- A bearing at the tip of a fixed steel rod, inside a steel tube that slides and turns over it. Steel must never touch steel.
- Rod: 10 mm diameter. Near its tip is a groove of 8.6 mm diameter, 12.3 mm long. The last 4 mm of the rod taper to 8 mm, and the ring has to go on from there.
- Tube bore: 11.1 mm, unlubricated.
- Motion: strokes up to 334 mm, fast and often, with free turning.
- Side load: up to about 200 N when someone rests on the far end of the tube.
- Air trapped in the tube must get past.
- Needed: 40,000 a year.

Acetal slides dry on steel, springs well and moulds accurately, so it suits all three demands here.

The ring is 10.9 mm outside, 0.2 mm less than the tube's bore. It stands 0.45 mm proud of the rod, which keeps the two steels apart. Its bore is 8.7 mm, loose on the 8.6 mm groove, and its 12 mm length leaves 0.3 mm end play. Its outside bears on the tube over the 10 mm between its eased ends, where 200 N make 200 / (10.9 × 10) = 1.8 MPa, which is low for acetal.

To get onto the rod it must open from 8.7 to 10 mm. A slit 1.6 mm wide lets the 1.1 mm wall spring over the taper and close in the groove. The same slit lets the air past. Both outer ends are eased by 0.2 mm over the last millimetre, so that the tube slips on without shaving them.

The model, in CadQuery:

```python
"""Guide ring. Split, to spring over the guide rod's nose and to let the air past."""

import cadquery as cq

FIT = 0.2
BORE = 11.1
RING_L = 12
RING_SEAT = 8.6
SLIT = 1.6

bore, r, end = (RING_SEAT + FIT / 2) / 2, (BORE - FIT) / 2, RING_L / 2

ring = (
    cq.Workplane("XZ")
    .polyline(
        [
            (bore, 0),
            (bore + 0.06, -end),
            (r - FIT, -end),
            (r, 1 - end),
            (r, end - 1),
            (r - FIT, end),
            (bore + 0.06, end),
        ]
    )
    .close()
    .revolve(360, (0, 0, 0), (0, 1, 0))
    .cut(cq.Workplane("XY").box(r, SLIT, RING_L).translate((r, 0, 0)))
)

result = ring
```
